Above the pump opening in a vacuum chamber's floor sits a removable roof. It keeps falling flakes out of the pump and blocks vapour's direct path to it.

Heights are from the rim of the pump tube, which has a 100 mm bore.
- Three supports stand at 75 mm radius, 120° apart, with level shoulders, 16 mm radially by 2 mm across, at 35 mm.
- On each shoulder an upright tab, 8 mm radially by 2 mm across and 8 mm high, locates the roof. The supports are welded, so they can be slightly out of place.
- The pump starts 130 mm below the rim. No straight line from the chamber past the roof's edge may reach it.
- Gas must pass freely underneath.
- Lifts off by hand, no tools. Argon plasma, alcohol wiping, 150 °C bakes.
- 60 a year.

A flat disc is enough, because it carries only its own weight of about 0.4 kg. It is laser cut from 2 mm 304L sheet and tumbled, so the edges are safe to handle.

The sight line alone would allow a radius of about 77 mm, but the slots for the tabs reach out to 79.3 mm. A 180 mm disc leaves 10.7 mm of metal outside them. The steepest line past its edge and over the rim then falls 35 mm in 40, so it meets the far side of the tube 100 × 35 / 40 ≈ 88 mm down, well above the pump.

Each slot is 8.6 x 2.6 mm, long side radial. The 0.6 mm of play takes up weld error and heat, while the shoulders still carry the disc on both sides of the slot. Thin slits beside the tabs remain. Nothing fastens the disc, so it lifts straight off.

The model, in build123d:

```python
"""Baffle plate. Z = 0 is its underside, 35 mm above the rim of the pump tube."""

from build123d import *

BAFFLE_D = 180
BAFFLE_T = 2
LEGS = 3
LEG_R = 75
TAB_W = 8
TAB_PLAY = 0.6

with BuildPart() as plate:
    with BuildSketch():
        Circle(BAFFLE_D / 2)
        with PolarLocations(LEG_R, LEGS):
            Rectangle(TAB_W + TAB_PLAY, BAFFLE_T + TAB_PLAY, mode=Mode.SUBTRACT)
    extrude(amount=BAFFLE_T)

result = plate.part
```
